One hand nut on a pool cleaner keeps both a free-turning hoop and the hose swivel in place, and the owner removes it with wet fingers. Heights start at a 52 mm shoulder on the body: the hoop's hub, 52.6 mm inside and 61 mm outside, turns just below it; an O-ring of 45 x 2 mm lies 1.5 mm above; a thread follows from 7 mm (48 mm crest, 45.6 mm root, pitch 4, three turns, right-hand); and the 44 mm nose ends at 38.6 mm. On the nose sits a swivel stack, 44 mm across and 7.5 mm high, that needs about 0.4 mm of end play while its 38 mm tube pulls outward with 35 N. It sees sun, sand and chlorinated water, and 20,000 are made a year.

Thirty-five newtons is little for a 48 mm thread. Three turns that overlap by 0.6 mm carry it at about 0.13 MPa. The thread can therefore be shallow enough to strip off its core, and the nut is injection moulded in polypropylene without an unscrewing mould.

The mouth flares to 60 mm. It seats on the body's shoulder and gives the hoop's hub a thrust face about 3.2 mm wide. Just inside, the bore closes on the O-ring, whose grip keeps the nut from working loose.

The nut is 50 mm long. Its inner lip starts at 46.5 mm, while the swivel stack ends at 46.1 mm, which gives the 0.4 mm of play. The lip's hole is 38.6 mm, so the tube turns in it with 0.3 mm a side. Eighteen flutes on the narrowing upper half give wet fingers a grip.

CAD program (build123d, mm):

```python
"""Nut."""

import math
from build123d import *

RUN = 0.3  # play a side in the bearings, which run in water and sand
NUT_S = 221
THREAD_D = 48
THREAD_PITCH = 4
THREAD_L, THREAD_AT, THREAD_TURNS, THREAD_CREST = 21, 7, 3, 1.4
THREAD_GRIP = 0.6  # shallow, so that the nut strips off its core
NOSE_D = 44
NOSE_S = 259.6
NUT_D, NUT_TOP_D, NUT_L, NUT_SKIRT, NUT_LIP = 57, 49, 50, 25, 3.5
NUT_FLUTES, FLUTE_W = 18, 4.4
NUT_RIM_D, NUT_RIM_H = 60, 5  # the mouth widens to a thrust face for the hoop
TUBE_D = 38
WASHER_T = 2
TUBE_S = NOSE_S + WASHER_T


def slope(degrees):
    return math.tan(math.radians(degrees))


def outline(points, plane=Plane.XZ):
    """A sketch of one polygon; on XZ its points are (radius, height)."""
    with BuildSketch(plane) as sketch:
        with BuildLine():
            Polyline(*points, close=True)
        make_face()
    return sketch.sketch


def thread_ridge(crest, root, start):
    """The turns of a moulded right-hand thread with 30 degree flanks, from height start on the +y side."""
    half = THREAD_CREST / 2
    base = half + abs(crest - root) * slope(30)
    section = outline([(root, -base), (crest + 0.02, -half), (crest - 0.02, half), (root, base)])
    with BuildPart(mode=Mode.PRIVATE) as turn:
        sweep(section, Edge.make_helix(THREAD_PITCH, THREAD_PITCH, crest), is_frenet=True)
    return [Location((0, 0, start + k * THREAD_PITCH), (0, 0, 90)) * turn.part for k in range(THREAD_TURNS)]


def nut_bore():
    """The nut's inside as (radius, height): thread, room for the swivel's flange, and the lip that retains it."""
    lip, room = NUT_L - NUT_LIP, NOSE_D / 2 + 0.5
    return [(THREAD_D / 2 + 0.8, 0), (THREAD_D / 2 + 0.45, 0.8), (THREAD_D / 2 + 0.05, THREAD_L), (THREAD_D / 2 - 0.2, NOSE_S - NUT_S - 5),
            (room + 0.1, TUBE_S - NUT_S), (room, lip), (TUBE_D / 2 + RUN + 0.5, lip), (TUBE_D / 2 + RUN, lip + 0.5), (TUBE_D / 2 + RUN, NUT_L)]


with BuildPart() as nut:
    with BuildSketch(Plane.XZ) as section:
        with BuildLine():
            skirt = (NUT_D / 2 - NUT_SKIRT * slope(0.6), NUT_SKIRT)
            Polyline(skirt, (NUT_D / 2, NUT_RIM_H), (NUT_RIM_D / 2 - 0.05, 1.5), (NUT_RIM_D / 2, 0), *nut_bore(), (NUT_TOP_D / 2, NUT_L))
            TangentArc(skirt, (NUT_TOP_D / 2, NUT_L), tangent=(-slope(3), 1))
        make_face()
        fillet(section.vertices().group_by(Axis.Y)[-1].sort_by(Axis.X)[-1], 2)
    revolve(axis=Axis.Z)
    # Its thread is drawn up tight under the body's
    tight = THREAD_CREST + THREAD_GRIP * slope(30) + 0.03
    add(thread_ridge(THREAD_D / 2 - THREAD_GRIP, THREAD_D / 2 + 0.6, THREAD_AT - tight))
    # Flutes for the fingers
    lean = math.degrees(math.atan2((NUT_D - NUT_TOP_D) / 2 - 0.6, NUT_L - NUT_SKIRT))
    floor = Plane(origin=(NUT_D / 2 - 1.1, 0, NUT_SKIRT), x_dir=Vector(0, 0, 1).rotate(Axis.Y, -lean), z_dir=Vector(1, 0, 0).rotate(Axis.Y, -lean))
    with BuildPart(mode=Mode.PRIVATE) as flute:
        with BuildSketch(floor) as slot:
            Polygon((0, -FLUTE_W / 2 + 0.3), (NUT_L, -FLUTE_W / 2), (NUT_L, FLUTE_W / 2), (0, FLUTE_W / 2 - 0.3), align=None)
            fillet(slot.vertices().group_by(Axis.X)[0], FLUTE_W / 2 - 0.6)
        extrude(amount=4, taper=-15)
    with PolarLocations(0, NUT_FLUTES):
        add(flute.part, mode=Mode.SUBTRACT)

result = nut.part
```
